This piece keeps a tank aerator afloat, even with its skins holed. The aerator weighs 2.2 kg, and its thrust pulls down with another 12 N.

It is bonded into a three-armed tray under a flat lid. Take the tray's floor as z = 0; the lid's underside is at z = 36.1. The arms point to 90°, 210° and 330°. Inside, each arm is 116.9 mm wide at the floor and 118.8 mm at the top, and ends 334.8 mm from the centre at the floor. The three hub faces between the arms are about 104 mm from the centre. The tray's inside edges have a 3 mm radius.

A 68 mm tube passes through the centre. Four 16 mm pillars stand on a 90 mm circle, the first at -27°. All are bonded in.

Water may reach it for years. We build 100 a year.

The piece must displace more than 2.2 + 1.2 = 3.4 kg of water by itself. Closed-cell foam does this without any sealed space that could flood. Routing it from board needs no mould at 100 a year.

The thickness is 35.8 mm, which leaves 0.15 mm for adhesive above and below. The arms are 111.8 mm wide and end at 332.2 mm. That leaves 2.5 mm or more to the tray's wall all round, to be filled with foaming adhesive, so the tray's scatter does not matter. The volume is still 3.9 litres.

The bottom edge has a 2.5 mm chamfer. The outline's corners have a 6 mm radius, which a router cutter can follow. The centre hole is 68.2 mm and the four pillar holes are 16.2 mm: close enough to locate, with a film of adhesive.

CAD program (FreeCAD, mm):

```python
"""Float core. Solid closed-cell foam: it cannot flood, and the hard points in it set the deck's height.

Hull, deck, well and hard points are the brief's tray, lid, tube and pillars.
z = 0 is the core's underside, 0.15 mm above the tray's floor.
"""

import math
import FreeCAD as App
import Part
from FreeCAD import Vector

ARM_ANGLES = (90, 210, 330)
TIP_R = 340
ARM_W = 125  # also the side of the hexagonal hub
HUB_APOTHEM = ARM_W / 2 / math.tan(math.radians(30))
FLOAT_H = 38
DECK_T = 0.9  # formed from 1 mm sheet
LAP_GAP, TIP_GAP = 1.2, 2.4  # adhesive between the lid's turned-down edge and the tray, along the arms and at their tips: each formed skin may be 0.5% out
HULL_INSET = DECK_T + LAP_GAP
HULL_TIP_R = TIP_R - TIP_GAP + LAP_GAP
HULL_WALL = 1  # formed from 2 mm sheet; a floor up to 1.8 thick only lifts core, pillars and lid together, and dishes the rubber disc that couples the motor on the lid to the shaft in the tube
GLUE_LINE = 0.15  # under and over the core
CORE_H = FLOAT_H - DECK_T - HULL_WALL - 2 * GLUE_LINE
CORE_INSET = HULL_INSET + 4.5  # leaves 2.5 or more inside the hull's wall, which foaming adhesive fills
CORE_CHAMFER = 2.5
CORE_CORNER_R = 6
HARD_POINT_D = 16
BOND_PLAY = 0.2
WELL_D = 68
DRIVE_TURN = -27  # the first pillar's angle, seen from above
STUD_PCD = 90
STUDS = 4


def turned(x, y, angle):
    a = math.radians(angle)
    return x * math.cos(a) - y * math.sin(a), x * math.sin(a) + y * math.cos(a)


def circle_of(pcd, count, start=0):
    return [turned(pcd / 2, 0, start + 360 * k / count) for k in range(count)]


HARD_POINT_PLACES = circle_of(STUD_PCD, STUDS, DRIVE_TURN)


def star(inset=0, tip=TIP_R):
    """The float's outline: three square-ended arms on a hexagon."""
    half_w = ARM_W / 2 - inset
    root = 2 * (HUB_APOTHEM - inset) - math.sqrt(3) * half_w  # where an arm's side meets the hub's
    arm = ((root, -1), (tip - inset, -1), (tip - inset, 1), (root, 1))
    points = [Vector(*turned(r, side * half_w, a), 0) for a in ARM_ANGLES for r, side in arm]
    return Part.Face(Part.makePolygon(points + points[:1]))


core = star(CORE_INSET, HULL_TIP_R).extrude(Vector(0, 0, CORE_H))
corners = [e for e in core.Edges if abs(e.CenterOfMass.z - CORE_H / 2) < 0.01]
core = core.makeFillet(CORE_CORNER_R, corners)
core = core.makeChamfer(CORE_CHAMFER, [e for e in core.Edges if e.CenterOfMass.z < 0.01])

holes = [Part.makeCylinder((WELL_D + BOND_PLAY) / 2, CORE_H)]
for x, y in HARD_POINT_PLACES:
    holes.append(Part.makeCylinder((HARD_POINT_D + BOND_PLAY) / 2, CORE_H, Vector(x, y, 0)))

result = core.cut(holes)
Part.show(result)
```
